- Shields the thick vacuum window of a plasma chamber from brown deposit. It is thrown away when it darkens.
- Datum: centre of the window's chamber-side face.
- Chamber mouth: 207 square, in a raised lip 228 square outside. Under vacuum the lip's top stands 4.6 mm from the window's face.
- The window's rubber seal begins 114 mm from centre, and the pane must not touch it.
- Viewing opening in the door: 213 square.
- Held on the window by four dabs of silicone, which leave the gap between them vented: pressure is equal on both faces.
- Oxygen or argon plasma on one face, with quick warming at each run.
- It must be clear, and cheap to replace.
- 150 a year, plus spares.

Because this pane is a consumable, it is a plain square cut from stock sheet, with no holes or ground steps. Borosilicate glass is chosen for its low expansion: one face warms quickly while the other is turned to a thick, cool window across a narrow gap.

The side is 216 mm. That overlaps the 207 mm mouth by 4.5 mm all round, so the deposit lands on the pane, and its edge lies 1.5 mm outside the 213 mm viewing opening: hidden when seen square on from afar, but in sight from close by or aslant. To the rubber seal there are still 6 mm.

The thickness is limited by the lip. At 3 mm the pane keeps 1.6 mm from it, less the thickness of the silicone dabs, when the vacuum has drawn the window in. Since no pressure acts across the pane, 3 mm is for handling only. The corners are rounded at 3 mm, which makes them less likely to chip. The edges round both faces have a ground chamfer of 0.5 mm: left sharp, they would cut the hand that changes the pane, and cracks would start from them when it warms. The chamfer ends 1 mm outside the viewing opening, so it is hidden and seen as the edge is.

CAD program (CadQuery, mm):

```python
"""Liner pane."""

import cadquery as cq

PANE_W, PANE_T, PANE_R = 216, 3, 3
PANE_EDGE = 0.5  # ground chamfer round both faces

result = (
    cq.Workplane("XY")
    .box(PANE_W, PANE_W, PANE_T, centered=(True, True, False))
    .edges("|Z")
    .fillet(PANE_R)
    .faces("|Z")
    .edges()
    .chamfer(PANE_EDGE)
)
```
